Design the housing that closes the far end of a screw-driven actuator; we need 4,000 a year. Heights are from the machine's plate, lengths outward from the rail's end face.

It carries the screw's support bearing, 6 x 15 x 5 mm, on an axis 22 mm up. The bearing sits from 4.2 to 9.2 mm out, goes in from outside and must float. The shaft ends at 10.9 mm and may not stick out.

The rail offers M4 threads at ±25 mm, heights 12 and 26.5, and holes for 3 x 8 mm dowels at ±26 mm, height 19, which take half their length. A rubber stop ring (17 mm outside, 13 inside, 8 long, with a 17.9 mm bead at its root) must stand 6 mm toward the carriage, which can hit it with 680 N. A cover rests at 44 mm, with M3 screws at ±12.5 mm, 5.5 mm out. A 6 mm grease nozzle enters at -11.5 mm (right of the axis, seen from outside), height 29.

Many pockets and a yearly run of 4,000 suit die casting in A380, with only the rail face, bores, holes and threads machined. Everything cast draws along the screw's axis, so the die needs no slides.

The housing is 11 mm long, just past the shaft's end. It starts 3 mm above the plate, so only the rail touches the machine.

The bearing bore is 7.5 mm deep from outside, which leaves 0.7 mm of float toward the rail. On the rail side the stop ring has a seat 2 mm deep, with an 18 mm undercut that its bead snaps into; 1.5 mm of metal remains between seat and bore.

The M4 heads sit in notches that are open at the sides, over 5.5 mm of metal. A hit on the stop loads the upper two screws most, with 680 × 10 / 14.5 / 2 = 234 N each. Pockets 8 mm deep lighten the rail side, and a 7 mm hole admits the nozzle.

The model, in build123d:

```python
"""End housing. x = 0 is the rail's end face, and the housing lies at negative x; z is the height above the machine's plate."""

import math
from build123d import *

METRIC = {2: (0.4, 1.6, 2.4), 2.5: (0.45, 2.05, 2.9), 3: (0.5, 2.5, 3.4), 4: (0.7, 3.3, 4.5), 5: (0.8, 4.2, 5.5)}
TAP_RUNOUT = 3  # pitches of drilled hole under a blind thread
LEAD_IN, THREAD_SINK = 0.3, 0.2
AXIS_Z = 22
BLOCK_X = 29.25
RAIL_L = 150
BODY_W = 59.6  # flush with the rail's sides above its 60 mm wide foot
JOINT_HOLES = [(y, z) for z in (12, 26.5) for y in (25, -25)]
JOINT_M = 4
JOINT_GRIP = 5.5
DOWEL_SEAT = 4
DOWEL_Y = 26
DOWEL_Z = 19
DOWEL_PRESS_D, DOWEL_DRILL, REAM_RUNOUT = 2.97, 2.8, 0.5  # reamed true to the bearing bore
BLOCK_L = 28.5
CAP_T = 7
PORT_Y = 11.5
PORT_Z = 7
PLATE_T = 1
WIPER_T = 1
PLATE_X = BLOCK_L / 2 + CAP_T
WIPER_X = PLATE_X + PLATE_T
STOP_X = WIPER_X + WIPER_T
FREE_D = 15
FREE_X, FREE_FLOAT = -4.2, 0.7  # the support bearing floats in its bore
BUFFER_D, BUFFER_BORE, BUFFER_L = 17, 13, 8
UNDERCUT_D = 18
UNDERCUT_W = 1
FAR_SEAT = BUFFER_L - (BLOCK_X - STOP_X)
HOUSING_TOP = 44
CAST_DRAFT, CORE_DRAFT, CAST_STOCK = 1, 2, 0.6
CAST_R = 1.5
SMALL_R = 0.5
POCKET_R = 2
CORE_R = 0.8
END_L, END_BOTTOM, NOTCH_W = 11, 3, 7.5
END_POCKETS = [(0, 37, 15, 8), (21.5, 37, 9, 7), (0, 8.3, 17, 5), (15, 14.5, 7, 17), (PORT_Y, AXIS_Z + PORT_Z, 5.5, 5.5)]  # y, z, width, height
END_POCKET_DEPTH = 8
FREE_DEPTH = END_L + FREE_X + FREE_FLOAT
GUN_HOLE = 7  # a grease gun's 6 mm nozzle reaches the nipple with the cover on
COVER_SCREW_XS, COVER_SCREW_Y = (-END_L / 2, RAIL_L + 9), 12.5
COVER_M = 3
COVER_DEPTH = 6.5
FROM_ZERO, BELOW_ZERO = (Align.CENTER, Align.CENTER, Align.MIN), (Align.CENTER, Align.CENTER, Align.MAX)


def across(x, way=1):
    """The plane across the axis at x, with y and z as its axes; way = -1 faces the far end."""
    return Plane((x, 0, 0), x_dir=(0, way, 0), z_dir=(way, 0, 0))


def both(y, z):
    return [(y, z), (-y, z)]


def chamfered_hole(d, depth, by=LEAD_IN):
    Hole(d / 2, depth)
    Cone(d / 2, d / 2 + by, by, align=BELOW_ZERO, mode=Mode.SUBTRACT)


def tapped_hole(size, depth):
    """A blind thread at the present locations, with its tap drill running on below."""
    pitch, drill, _ = METRIC[size]
    chamfered_hole(size, depth, THREAD_SINK)
    Hole(drill / 2, depth + TAP_RUNOUT * pitch)


def drill_point(d, depth):
    with Locations((0, 0, -depth)):
        Cone(0, d / 2, 0.3 * d, align=BELOW_ZERO, mode=Mode.SUBTRACT)


def dowel_hole(d, depth):
    """Sized to depth, in a hole that is drilled a little deeper; the step stops a pressed dowel."""
    chamfered_hole(d, depth)
    Hole(DOWEL_DRILL / 2, depth + REAM_RUNOUT)
    drill_point(DOWEL_DRILL, depth + REAM_RUNOUT)


def buffer_seat(depth):
    chamfered_hole(BUFFER_D, depth)
    with Locations((0, 0, -depth)):
        Cylinder(UNDERCUT_D / 2, UNDERCUT_W, align=FROM_ZERO, mode=Mode.SUBTRACT)


def pocket_cores(plane, pockets, depth, draft, corner, root):
    """The steel that cores a list of pockets out of a face, on both sides of the middle."""
    with BuildPart() as cores:
        with BuildSketch(plane) as sketch:
            for y, z, width, height in pockets:
                with Locations(both(y, z) if y else (y, z)):
                    RectangleRounded(width, height, min(corner, 0.45 * min(width, height)))
        extrude(sketch.sketch, depth, dir=plane.z_dir, taper=draft)
        fillet(cores.edges().group_by(Axis(plane.origin, plane.z_dir))[-1], root)
    return cores.part


def end_housing_casting():
    """The end housing as it leaves the die, parted at its rail face."""
    with BuildPart() as casting:
        with BuildSketch(across(CAST_STOCK, -1)):
            with Locations((0, END_BOTTOM)):
                RectangleRounded(BODY_W, HOUSING_TOP - END_BOTTOM, CAST_R, align=(Align.CENTER, Align.MIN))
        extrude(amount=END_L + CAST_STOCK, taper=CAST_DRAFT)
        fillet(casting.edges().group_by(Axis.X)[0], SMALL_R)
        with BuildSketch(across(-JOINT_GRIP, -1)):
            with Locations([(y + math.copysign(NOTCH_W, y), z) for y, z in JOINT_HOLES]):
                SlotCenterToCenter(2 * NOTCH_W, NOTCH_W)
        extrude(amount=END_L - JOINT_GRIP, taper=-CORE_DRAFT, mode=Mode.SUBTRACT)
        with BuildSketch(across(-END_L)):
            with Locations((0, AXIS_Z)):
                Circle(FREE_D / 2 - CAST_STOCK / 2)
        extrude(amount=FREE_DEPTH - CAST_STOCK, taper=CORE_DRAFT, mode=Mode.SUBTRACT)
        add(end_housing_cores(), mode=Mode.SUBTRACT)
    return casting.part


def end_housing_cores():
    """What the die cores out from the rail's side."""
    with BuildPart() as cores:
        add(pocket_cores(across(CAST_STOCK, -1), END_POCKETS, END_POCKET_DEPTH + CAST_STOCK, CORE_DRAFT, POCKET_R, CORE_R))
        with BuildSketch(across(CAST_STOCK, -1)):
            with Locations((0, AXIS_Z)):
                Circle(BUFFER_BORE / 2 - CAST_STOCK / 2)
        extrude(amount=END_L - FREE_DEPTH + 2 * CAST_STOCK, taper=CORE_DRAFT)
    return cores.part


with BuildPart() as housing:
    add(end_housing_casting())
    split(bisect_by=across(0), keep=Keep.BOTTOM)
    with Locations(across(0)):
        with Locations((0, AXIS_Z)):
            buffer_seat(FAR_SEAT)
            Hole(BUFFER_BORE / 2)
        with Locations((-PORT_Y, AXIS_Z + PORT_Z)):
            Hole(GUN_HOLE / 2)
        with Locations(JOINT_HOLES):
            Hole(METRIC[JOINT_M][2] / 2)
        with Locations(both(DOWEL_Y, DOWEL_Z)):
            dowel_hole(DOWEL_PRESS_D, DOWEL_SEAT)
    with Locations(across(-END_L, -1)):
        with Locations((0, AXIS_Z)):
            chamfered_hole(FREE_D, FREE_DEPTH)
    with Locations([(COVER_SCREW_XS[0], y, HOUSING_TOP) for y in (COVER_SCREW_Y, -COVER_SCREW_Y)]):
        tapped_hole(COVER_M, COVER_DEPTH)

result = housing.part
```
